- Joins a mower's small driven front wheel to its hub motor. 4,000 a year.
- Datum: the middle of the tread on the axle, z outboard.
- Hub motor: 56 across, reaching in from inboard to its end face at z 27. That face has a 12 mm pilot, 2.5 long, and four M4 threads at radius 12, 90° apart.
- Rubber tyre, 78 wide: bore 76.3 at the outboard side, tapering to 74.9 at z -35; 24 slots, open at the outboard side, where they are 5 wide and about 4 deep, and narrowing to 3.7 wide at their end, z -33; a rebate 83.3 across from z -39 to -35.
- A soft cap closes the screw access from outboard: plug 34.7 across and 7 long, brim 38 across.
- Loads: 2.4 N m peak; 162 N sideways at the ground, either way.
- No glue. Outboard room to z 65. Wet grass, stones.

Stones and side knocks ask for a tough, stiff plastic: PA6-GF30, injection moulded with walls of about 3 mm. The barrel thins from 3.2 mm at the flange to 1.8 mm beside the lip, and the dome thickens to 4.5 mm. If 40 mm of the lip takes the whole 162 N, 2.4 mm off the middle of the thin wall, that wall sees about 20 MPa; the damp plastic bears about 100 MPa.

The seat tapers with the tyre's bore, from 78 across at the flange to 76.6 at the lip, so the tyre stretches by about 2.2% all along and grips. An outboard flange, 85 across, and an inboard lip, 82.6 across and 2.5 wide, catch it both ways on a side slope. The lip is low enough for the rubber to be pulled over.

Four keys enter the tyre's slots; 2.4 N m is about 15 N on each. Two slides form the seat between flange and lip. With keys only every 90°, each lies along the slides' pull or on their parting line, so none locks in the mould.

A 3 mm web bolts to the motor's face around its pilot. Outside it, a well 34 across gives access to the screws and grips the cap. The domed face reaches z 51. Six ribs stiffen the barrel and clear the motor by at least 0.6 mm.

The model, in FreeCAD:

```python
"""Front rim."""

import math
import FreeCAD as App
import Part
from FreeCAD import Vector

WALL = 3


def polar(radius, degrees):
    return radius * math.cos(math.radians(degrees)), radius * math.sin(math.radians(degrees))


FRONT_LIP = (41.3, 2.5)
FRONT_WELL = 34
RIM_HOLE = 12.2
FRONT_HALF = 39
FRONT_RIM = 39
DOME_Z = 51
HUB_D, HUB_FACE, HUB_BOLTS = 56, 27, [polar(12, a) for a in (45, 135, 225, 315)]
KEY_W, KEY_HIGH = 5, 2.5


def lean(length, degrees):
    return length * math.tan(math.radians(degrees))


def peg(d, z0, z1, draft=0.0, at=(0, 0)):
    """A round peg or hole, d across at z0, narrowing toward z1 by the draft."""
    base, way, long = Vector(*at, z0), Vector(0, 0, z1 - z0), abs(z1 - z0)
    if draft:
        return Part.makeCone(d / 2, d / 2 - lean(long, draft), long, base, way)
    return Part.makeCylinder(d / 2, long, base, way)


def wedge(long, wide, z0, z1, draft, at=(0, 0)):
    """A rib or stud, long by wide at z0, narrowing toward z1 by the draft."""
    less = lean(abs(z1 - z0), draft)
    low, high = [[Vector(at[0] + i * (long / 2 - d), at[1] + j * (wide / 2 - d), z) for i, j in ((1, 1), (-1, 1), (-1, -1), (1, -1))] for z, d in ((z0, 0), (z1, less))]
    sides = [[low[k - 1], low[k], high[k], high[k - 1]] for k in range(4)]
    faces = [Part.Face(Part.makePolygon(corners + corners[:1])) for corners in (low, high, *sides)]
    return Part.Solid(Part.Shell(faces))


def spun(profile):
    """The profile (r, z) or (r, z, corner radius), turned about z."""
    corners = [Vector(r, 0, z) for r, z, *_ in profile]
    edges, last = [], corners[-1]
    for k, (r, z, *radius) in enumerate(profile):
        corner = start = end = corners[k]
        if radius:
            back = (corners[k - 1] - corner).normalize()
            ahead = (corners[k + 1] - corner).normalize()
            half = back.getAngle(ahead) / 2
            start = corner + back * (radius[0] / math.tan(half))
            end = corner + ahead * (radius[0] / math.tan(half))
            middle = corner + (back + ahead).normalize() * (radius[0] / math.sin(half) - radius[0])
        # corners that fall together have no edge between them
        if (start - last).Length > 1e-6:
            edges.append(Part.LineSegment(last, start).toShape())
        if radius:
            edges.append(Part.Arc(start, middle, end).toShape())
        last = end
    return Part.Face(Part.Wire(edges)).revolve(Vector(0, 0, 0), Vector(0, 0, 1), 360)


def around(shapes, count, start=0):
    return [shape.rotated(Vector(0, 0, 0), Vector(0, 0, 1), start + 360 * k / count) for k in range(count) for shape in shapes]


def rim_keys(radius, z0, z1, count):
    return around([wedge(2 * KEY_HIGH, KEY_W - 0.2, z0, z1, 0.5, (radius, 0))], count)


def cap_lead_in(well, z):
    return peg(well + 1.6, z, z - 1.2, 45)


def front_rim_room(inset):
    well = FRONT_WELL / 2
    return spun([(0, HUB_FACE + WALL - inset), (well - 0.4 + inset, HUB_FACE + WALL - inset), (well + inset, DOME_Z - inset), (well + 3, DOME_Z - inset), (FRONT_RIM - 0.2 - inset, FRONT_HALF + 5.5 - inset), (FRONT_RIM + 0.5 - inset, -FRONT_HALF - 1), (0, -FRONT_HALF - 1)])


def front_rim_moulding():
    well, back = FRONT_WELL / 2, 1.5 - FRONT_HALF
    lip = [(FRONT_RIM - 0.7, back + FRONT_LIP[1]), (FRONT_LIP[0], back + FRONT_LIP[1]), (FRONT_LIP[0], back + 1), (FRONT_LIP[0] - 1, back)]
    rim = spun([(0, HUB_FACE + WALL), (well - 0.4, HUB_FACE + WALL), (well, DOME_Z), (well + 2.5, DOME_Z), (32, DOME_Z - 2.5, 40), (FRONT_RIM + 3.4, FRONT_HALF + 3.5, 2), (FRONT_RIM + 3.5, FRONT_HALF), (FRONT_RIM, FRONT_HALF), *lip, (0, back)])
    rim = rim.fuse(rim_keys(FRONT_RIM - 0.5, FRONT_HALF + 1, -26, 4)).removeSplitter()
    rim = rim.cut(front_rim_room(WALL)).removeSplitter()
    rib = wedge(8, 1.6, back + 1, DOME_Z, -0.5, (HUB_D / 2 + 5.2, 0)).common(front_rim_room(WALL / 2))
    rim = rim.fuse(around([rib], 6, 30)).removeSplitter()
    rim = rim.cut([cap_lead_in(FRONT_WELL, DOME_Z), *[peg(4.5, HUB_FACE, HUB_FACE + WALL, 0, at) for at in HUB_BOLTS]])
    return rim.removeSplitter()


rim = front_rim_moulding()
rim = rim.cut(peg(RIM_HOLE, HUB_FACE, HUB_FACE + WALL)).removeSplitter()

result = rim
Part.show(result)
```
